A welding robot carries its wire feeder behind the elbow, and this part holds it there. x runs forward from the elbow axis, heights are from the elbow's milled shelf.
- Shelf: the casting begins at x −80, and its milled seat ends at x −10. M8 threads at x −62 and −30, y ±26, reached from above.
- On top comes a steel deck 6 thick, x −266 to −78, y −60 to 79, then 3 mm of insulation and the feeder. The feeder's wire runs 67 above its foot and must meet the forearm's axis at height 112.
- Feeder, gas valve and deck weigh about 4.5 kg, centred at x −170; allow 3 g when the arm swings.
- Spatter and dust.
- 200 a year; cost matters more than the last gram.

The height settles first: 112 − 67 − 3 − 6 leaves 36 mm between shelf and deck. A channel bent from 3 mm DC01 sheet fills that with its two flanges, and the deck is welded onto their edges. Laser cutting and two bends need no special tool.

The channel is 110 wide and runs from x −270 to −15, just past the deck at the back and within the milled seat in front. The deck stops at x −78, so the four M8 screws at −62 and −30 stay open from above. Their holes are 9.

The load of 4.5 × 9.81 × 3 = 132 N acts 90 mm behind the shelf's edge, which makes 12 N m. The open channel alone has a section modulus of about 2,100 mm³ and sees 6 MPa; behind x −78 the deck closes it to a box. So 3 mm is chosen for easy welding and stiffness, not for strength. Tray and deck are powder-coated together.

CAD program (CadQuery, mm):

```python
"""Feeder tray. Here x runs across the robot (the brief's y) and y runs backward from the elbow axis (the brief's -x); z = 0 is the shelf."""

import cadquery as cq


def grid(us, vs):
    return [(u, v) for u in us for v in vs]


CLEARANCE = {3: 3.4, 4: 4.5, 5: 5.5, 6: 6.6, 8: 9, 10: 11, 12: 13.5, 16: 18}
TRAY_BOLTS = grid((-62, -30), (-26, 26))
TRAY_X = (-270, -15)
TRAY_HALF = 55
TRAY_H = 36
TRAY_T = 3

length = TRAY_X[1] - TRAY_X[0]

# The bends have an inside radius of one thickness
inside = (
    cq.Workplane("XY", origin=(0, -TRAY_X[1], TRAY_T))
    .box(2 * (TRAY_HALF - TRAY_T), length, TRAY_H, centered=(True, False, False))
    .edges("|Y and <Z")
    .fillet(TRAY_T)
)

holes = (
    cq.Workplane("XY")
    .pushPoints([(y, -x) for x, y in TRAY_BOLTS])
    .circle(CLEARANCE[8] / 2)
    .extrude(TRAY_T)
)

result = (
    cq.Workplane("XY", origin=(0, -TRAY_X[1], 0))
    .box(2 * TRAY_HALF, length, TRAY_H, centered=(True, False, False))
    .edges("|Y and <Z")
    .fillet(2 * TRAY_T)
    .cut(inside)
    .edges("|X and >Z")
    .fillet(2)
    .cut(holes)
)
```
